This piece ties a small geared motor and two uprights into one drive. Only one is wanted this year.

Datum: centre of the face that the motor and uprights sit on, x along the row.
- The motor's underside takes 4.8 mm studs, 1.7 mm high, at x = ±4 and ±12, y = ±4.
- Each upright is one stud wide, its middle at x = ±20, and takes studs at y = ±4.
- The motor's belly hangs 6.4 mm past the datum face, right beside the piece, and begins 8.1 mm from its middle line.

The motor weighs about 30 g. At a stall its body twists with 0.055 N m about an axis along y, which tries to lift one end of the motor off the studs. The user may want to add standard elements on the free face, which takes studs on the same 8 mm pitch. The free face should lie 9.6 mm behind the datum. Dry outdoor use.

Twelve studs in two rows of six do the whole job: eight in the middle for the motor and two at each end for an upright. They are 4.86 mm across, so they grip their 4.8 mm seats by 0.06 mm. The twist lifts the motor's end row with about 0.055 / 0.024 = 2.3 N, shared by two studs.

For a single piece it is laser-sintered in PA12, studs up, with no tool. The body is 47.8 × 15.8 × 9.6 mm, and its 7.9 mm half width clears the motor's belly.

It is a shell with 1.5 mm walls and a 1.1 mm roof, which saves mass and powder. Five tubes, 6.5 mm outside, stand between the stud places inside. They grip whatever the user adds on the free side. Each stud is cored from below by a 2.6 mm hole.

CAD program (build123d, mm):

```python
"""Brick 2x6.

The origin is the middle of the free face, and z points to the studs; the brief's datum lies at z = 9.6.
"""

import math
from functools import cache
from build123d import *

P = 8.0  # pitch of studs and holes
PLATE = 3.2
BRICK = 3 * PLATE
PLAY = 0.1  # off each side of an element
GRIP = 0.06  # studs, pins and ribs are this much larger than their seats; the printer's offset is set to it on a trial build
WALL = 1.5
ROOF = 1.1
SOCKET = 4.8
STUD_D, STUD_H = SOCKET + GRIP, 1.7
STUD_PIN, STUD_BORE = 3.16, 3.1  # the pin under a narrow brick grips in a hollow stud
STUD_CORE = 2.6
TUBE_D, TUBE_BORE = P * math.sqrt(2) - SOCKET, 4.6
FOOT = (Align.CENTER, Align.CENTER, Align.MIN)
CUT = Mode.SUBTRACT


def grid(cols, rows, x=0.0, y=0.0):
    """Places on the stud pitch, centred on x, y."""
    return [(x + P * (i - (cols - 1) / 2), y + P * (j - (rows - 1) / 2)) for i in range(cols) for j in range(rows)]


def lifted(spots, z):
    return Locations(*[(x, y, z) for x, y in spots])


@cache
def stud(hollow=False):
    with BuildPart(mode=Mode.PRIVATE) as part:
        Cylinder(STUD_D / 2, STUD_H, align=FOOT)
        chamfer(part.edges().sort_by(Axis.Z)[-1], 0.15)
        if hollow:
            Cylinder(STUD_BORE / 2, STUD_H, align=FOOT, mode=CUT)
    return part.part


@cache
def dimple():
    """The room that cores a stud out from below."""
    with BuildPart(mode=Mode.PRIVATE) as core:
        Cylinder(STUD_CORE / 2, STUD_H, align=FOOT)
    return core.part


@cache
def tube(height, outside=TUBE_D, bore=TUBE_BORE):
    """A tube or pin under an element, which grips the studs round it."""
    with BuildPart(mode=Mode.PRIVATE) as part:
        Cylinder(outside / 2, height, align=FOOT)
        if bore:
            Cylinder(bore / 2, height, align=FOOT, mode=CUT)
    return part.part


@cache
def shell(cols, rows, height):
    """The four walls and the roof of a brick, open below."""
    length, width = cols * P - 2 * PLAY, rows * P - 2 * PLAY
    with BuildPart(mode=Mode.PRIVATE) as part:
        Box(length, width, height, align=FOOT)
        Box(length - 2 * WALL, width - 2 * WALL, height - ROOF, align=FOOT, mode=CUT)
    return part.part


@cache
def brick(cols, rows, height, hollow=False, cored=True):
    with BuildPart() as part:
        add(shell(cols, rows, height))
        if rows > 1:
            with lifted(grid(cols - 1, rows - 1), 0):
                add(tube(height - ROOF))
        else:
            with lifted(grid(cols - 1, 1), 0):
                add(tube(height - ROOF, STUD_PIN, 0))
        with lifted(grid(cols, rows), height):
            add(stud(hollow))
        if cored and not hollow:
            with lifted(grid(cols, rows), height - ROOF):
                add(dimple(), mode=CUT)
    return part.part


result = brick(6, 2, BRICK)
```
